- Outer length of a tail control surface; it is glued to the inner length.
- Datum: hinge axis; y outward from the tail panel's root.
- Joint at y 180. The inner length has a tongue 22 × 2.2, 12 long, centred 26 behind the hinge.
- Hinge: 2 mm carbon rod in fixed knuckles, 7.6 across, at y 176 to 184 and 453 to 465. The first locates the surface; the other must leave room for heat.
- Fixed fin: rear face 7.5 ahead of the hinge; there it is about 12 thick at the joint, 10 at the tip. The tip cap starts at y 465.
- Trailing edge: 64 behind the hinge at the joint, 54 at the tip.
- Horn: on the lower face of either tail panel; three 2.2 tapping screws, 7 and 23 behind the hinge, y 206 to 221.
- Travel 25° each way; rod force 15 N, 70 N at stall.
- 240 a year, half for the left panel and half for the right.

A control surface should be light, yet this one has to hold a horn, a glued tongue and hinge bearings. I print it hollow in PA12 and leave it solid only where those sit.

The walls are 0.9 mm. From the joint to y 224 it is solid: there the tongue's socket, 22.2 × 2.4, and the horn's screws share the same material. The last 20 mm are solid as well. A 4 mm hole at the tip lets the powder out.

The nose is round about the hinge, with a radius of 5.5 falling to 4.5, so the gap to the fin stays the same at every angle. The rod runs in two reamed bearings, each about 8 mm long with a 2.05 bore; between them it is free.

The notch at the locating knuckle has 0.5 mm of play. At the tip there is 2.5 mm: over 270 mm, nylon grows about 1.1 mm in hot sun.

One part fits both panels: for the right one it is turned over. The horn sits on the lower face of either panel, so with screw holes in one face only, the 120 for the right would have theirs on top and need a mirror image. I put the three holes in both faces; each meets its twin in the middle. The three on top stay empty, and a dab of filler closes them.

The part in CadQuery (millimetres):

```python
"""Ruddervator, outer length, for either panel: the whole surface is built, then cut at the joint.

x points forward from the leading edge of the panel's root, so the hinge axis lies at x = -130; y points outward from the root, z to the upper face on the left panel and to the lower one on the right.
"""

import math
import cadquery as cq

FIN = [(0, 0, 201, 8.5), (465, 23, 184, 6.5)]  # y, leading and trailing edge (aft), half thickness
FIN_ROOT = 4
FIN_TOP = 465
FIN_WALL = 0.9
TAIL_HINGE, TAIL_HINGE_ROD = -130, 2
TAIL_FIT = 0.05
KNUCKLES = [(4, 20), (176, 184), (453, 465)]
END_PLAYS = (2.5, 0.5, 2.5)  # the middle knuckle locates the ruddervator; at the others it has room for heat (1.1 at 65 C) and the printer's scatter (0.8)
NOTCHES = [(low - play, high + play) for (low, high), play in zip(KNUCKLES, END_PLAYS)]
RUDDER_SPLIT = sum(KNUCKLES[1]) / 2
RUDDER_CORNER = (-168, 45)  # the root is cut back from this x to this y
RUDDER_TONGUE = (-156, 22, 2.2, 12)
HORN_SCREWS = [(-7, 7), (-7, -7), (-23, 0)]
TAIL_SERVO_AT = (-85, 209, -1.5)
HORN_SIDE = 4.5
PILOT_22 = 1.7


def between(rows, at):
    """The row at `at`, on curves that pass through the given rows and never overshoot them."""
    k = min(max(sum(r[0] <= at for r in rows) - 1, 0), len(rows) - 2)

    def slope(i, c):
        p, q = ((rows[j + 1][c] - rows[j][c]) / (rows[j + 1][0] - rows[j][0]) for j in (max(i - 1, 0), min(i, len(rows) - 2)))
        return 2 * p * q / (p + q) if p * q > 0 else 0
    h = rows[k + 1][0] - rows[k][0]
    return [blend(rows[k][c], h * slope(k, c), rows[k + 1][c], h * slope(k + 1, c), (at - rows[k][0]) / h) for c in range(1, len(rows[0]))]


def blend(a, rise_a, b, rise_b, t):
    return (1 + 2 * t) * (1 - t) ** 2 * a + t * (1 - t) ** 2 * rise_a + t * t * (3 - 2 * t) * b + t * t * (t - 1) * rise_b


def rod(x, y0, y1, d):
    return cq.Workplane("XZ", origin=(x, y0, 0)).circle(d / 2).extrude(y0 - y1)


def block(x0, x1, y0, y1, z0, z1):
    return cq.Workplane().box(abs(x1 - x0), abs(y1 - y0), abs(z1 - z0), centered=False).translate((min(x0, x1), min(y0, y1), min(z0, z1)))


def tail_half(t, half):
    return (half - 0.15) * (2.969 * t ** 0.5 - 1.26 * t - 3.516 * t ** 2 + 2.843 * t ** 3 - 1.036 * t ** 4) + 0.5 * t


def rudder_nose(y):
    lead, trail, half = between(FIN, y)
    return tail_half((-TAIL_HINGE - lead) / (trail - lead), half)


def rudder_body(y0, y1, less=0.0):
    """Round nose and flat flanks; with `less`, the room inside."""
    sections = []
    for y in (y0, y1):
        r, length = rudder_nose(y), between(FIN, y)[1] + TAIL_HINGE
        edge = 0.5 if not less else less + 0.5
        end = TAIL_HINGE - length * (r - edge) / (r - 0.5)
        section = (
            cq.Workplane("XZ", origin=(0, y, 0))
            .moveTo(TAIL_HINGE, r - less)
            .threePointArc((TAIL_HINGE + r - less, 0), (TAIL_HINGE, less - r))
            .lineTo(end, -0.5)
            .lineTo(end, 0.5)
            .close()
        )
        sections.append(section.val())
    return cq.Workplane(obj=cq.Solid.makeLoft(sections, True))


HORN_Y = TAIL_SERVO_AT[1] + HORN_SIDE
HORN_TILT = math.degrees(math.atan2(rudder_nose(HORN_Y) - 0.5, between(FIN, HORN_Y)[1] + TAIL_HINGE))


def ruddervator():
    low, high = FIN_ROOT + END_PLAYS[0], FIN_TOP - END_PLAYS[2]
    corner_x, corner_y = RUDDER_CORNER
    room = (
        rudder_body(corner_y - 15, NOTCHES[2][0] - 8, FIN_WALL)
        .cut(block(-120, -200, KNUCKLES[1][0] - 8, HORN_Y + 11, -9, 9))
        .cut(block(corner_x, -210, 0, corner_y + 3, -9, 9))
    )
    surface = rudder_body(low, high).cut(room)

    corner = (
        cq.Workplane()
        .polyline([(corner_x, low), (-between(FIN, corner_y)[1], corner_y), (-210, corner_y), (-210, low)])
        .close()
        .extrude(10, both=True)
    )
    surface = surface.cut(corner)
    for first, last in NOTCHES:
        surface = surface.cut(block(TAIL_HINGE - 5.5, TAIL_HINGE + 7.5, first, last, -10, 10))

    surface = surface.cut(rod(TAIL_HINGE, 0, FIN_TOP, TAIL_HINGE_ROD + TAIL_FIT))  # four short reamed bearings in the whole surface, two of them in this length
    surface = surface.cut(rod(TAIL_HINGE, KNUCKLES[1][1] + 9, HORN_Y + 12, TAIL_HINGE_ROD + 0.5))
    for a, b in ((0, corner_y), (NOTCHES[2][0] - 10, FIN_TOP)):
        surface = surface.cut(rod(TAIL_HINGE - 11, a, b, 4))  # powder ways

    # The horn's screw holes are in both faces, so that the part can be turned over for the right panel; they meet in the middle
    holes = (
        cq.Workplane("XY", origin=(TAIL_HINGE, HORN_Y, -rudder_nose(HORN_Y) - 0.03))
        .transformed(rotate=(0, HORN_TILT, 0))
        .pushPoints(HORN_SCREWS)
        .circle(PILOT_22 / 2)
        .extrude(5.1, both=True)
        .intersect(block(-120, -210, 0, FIN_TOP, -9, 0))
    )
    return surface.cut(holes).cut(holes.mirror("XY"))


def rudder_tongue(play=0.0):
    x, width, thick, length = RUDDER_TONGUE
    return block(x - width / 2 - play, x + width / 2 + play, RUDDER_SPLIT - 1, RUDDER_SPLIT + length + 3 * play, -thick / 2 - play, thick / 2 + play)


result = (
    ruddervator()
    .intersect(block(-120, -210, RUDDER_SPLIT, FIN_TOP, -9, 9))
    .cut(rudder_tongue(0.1))
)
```
